Two steel cooling rings sit one above the other on a vacuum pump's outlet pot. Water has to pass from the upper to the lower.

- The facing surfaces of the rings are flat, with edges rounded 2 mm, and 79 mm apart.
- Each ring spans radii 82.5 to 92.5 from the pot's axis; the pot's own wall is at 82.5.
- Each facing surface has two 6.5 mm holes at radius 87.5, 9.2 mm apart along the ring. The connection must enclose both pairs.
- 450 L/h of inhibited water at up to 4 bar, below 50 °C.
- Permanent and leak-tight; the rings can be welded, and are slid over the pot afterwards.
- 60 needed each year.

The two holes together span 15.7 mm along the ring, but the ring is only 10 deep. A round tube wide enough to cover them would overhang it and foul the pot. A flat tube fits: 22 along the ring and 10 radially, with a 1.5 wall. Its 7 × 19 passage encloses both holes.

It is stock S235 tube, sawn square to 79 mm, and needs no bending or drilling. The ends stand on the rings and are welded all round; the weld fills the small gaps over the rounded edges. This is done before the rings go over the pot, whose wall would hide the inner seams; those are dressed flush. The inner side just touches the pot's wall, so nothing stands in its way.

At 4 bar the 19 mm flat sees 0.5 × 0.4 × 19² ÷ 1.5² = 32 MPa, far under the steel's yield.

The part in build123d (millimetres):

```python
"""Riser. The origin is the middle of its lower end, 87.5 from the pot's axis; x points away from that axis and z up."""

from build123d import *

CHANNEL_W = 10
CHANNEL_H = 22
CHANNEL_T = 1.5
CHANNEL_R = 2
BAND_Z = (256, 357)
RISER_L = BAND_Z[1] - BAND_Z[0] - CHANNEL_H
CUT = Mode.SUBTRACT
path = Edge.make_line((0, 0, 0), (0, 0, RISER_L))

with BuildPart() as p:
    with BuildSketch(Plane(path @ 0, x_dir=(1, 0, 0), z_dir=path % 0)):
        RectangleRounded(CHANNEL_W, CHANNEL_H, CHANNEL_R)
        RectangleRounded(CHANNEL_W - 2 * CHANNEL_T, CHANNEL_H - 2 * CHANNEL_T, CHANNEL_R - CHANNEL_T, mode=CUT)
    sweep(path=path, is_frenet=True)

result = p.part
```
